A robot gripper is mounted on the arm's standard tool face (ISO 9409-1-50-4-M6) by this part, which also carries everything in the gripper. Datum: the tool face and its axis.

- Tool face: 63 mm across; recess 31.5 mm, 4 deep; M6 threads on a 50 mm circle at 45, 135, 225 and 315 degrees; a 6 mm pin at (0, 25), standing 6 mm out.
- A key can reach only the threads at 45 and 225 degrees.
- M3 studs of four pillars: (±19, ±50). Cover screws: (±17, ±36). Circuit board posts: (±16, −67).
- The cover's inner walls stand about 52 mm apart in x at the middle, and 48 at y ±72.
- Load: 3 kg held 103 mm ahead of the face.
- The board's heat should flow through it to the arm.
- It must come off and return to the same place. Twenty a year.

The gripper must return to the same place, so location and clamping are kept apart. A 31.46 mm spigot, 3 mm high, centres the plate in the recess without touching its floor. The pin only stops it turning, so it runs in a slot, 6.02 mm wide and 7 long, that points at the axis. With a round hole, spigot and pin would fight over small errors of distance.

Two M6 screws at the reachable places hold it. The load is modest: 3 × 9.81 × 0.103 = 3 N m.

The plate is 46 x 160 mm, which leaves about 3 mm to each cover wall at the middle and 1 near the ends, and takes in all ten M3 threads. Six millimetres of thickness gives those threads twelve turns. I choose 6061-T6 because it is light, taps well and conducts the board's heat. The spigot stands on one side and the threads start from the other, so the plate is milled from both sides, then anodised.

The model, in OpenSCAD:

```openscad
// Hand plate.

$fn = 96;

SLIP_FIT = 0.04;
PILOT_FIT = 0.02;
FLANGE_PCD = 50;
FLANGE_RECESS_D = 31.5;
FLANGE_PIN_D = 6;
PIN_SLOT_L = 7;
HAND_PLATE = [46, 160, 6];
HAND_PLATE_R = 8;
SPIGOT_H = 3;
PILLARS = [19, 50];
SHELL_SCREWS = [17, 36];
M3_THREAD = 3;
M6_CLEARANCE = 6.6;
HAND_SCREW_ANGLES = [45, 225];
HAND_BOARD_Y = -67;
HAND_BOARD_SCREW = 16;
eps = 0.01;

function corners(p) = [for (i = [-1, 1], j = [-1, 1]) [i * p[0], j * p[1]]];

// Along x, with round ends.
module slot_outline(length, width) {
    hull()
        for (i = [-1, 1])
            translate([i * (length - width) / 2, 0]) circle(d = width);
}

// It lies along the line to the spigot, so that the pin's distance from it may stray by 0.5.
module pin_slot(d) {
    rotate(90) slot_outline(PIN_SLOT_L, d + PILOT_FIT);
}

module hand_plate_outline() {
    offset(r = HAND_PLATE_R)
        square([HAND_PLATE[0] - 2 * HAND_PLATE_R, HAND_PLATE[1] - 2 * HAND_PLATE_R], center = true);
}

module hand_plate_holes() {
    for (angle = HAND_SCREW_ANGLES)
        rotate(angle) translate([FLANGE_PCD / 2, 0]) circle(d = M6_CLEARANCE);

    threads = concat(
        corners(PILLARS),
        corners(SHELL_SCREWS),
        [for (x = [-HAND_BOARD_SCREW, HAND_BOARD_SCREW]) [x, HAND_BOARD_Y]]
    );
    for (p = threads)
        translate(p) circle(d = M3_THREAD);
}

module hand_plate_slot() {
    translate([0, FLANGE_PCD / 2]) pin_slot(FLANGE_PIN_D);
}

union() {
    linear_extrude(HAND_PLATE[2])
        difference() {
            hand_plate_outline();
            hand_plate_slot();
            hand_plate_holes();
        }
    translate([0, 0, -SPIGOT_H])
        cylinder(d = FLANGE_RECESS_D - SLIP_FIT, h = SPIGOT_H + eps);
}
```
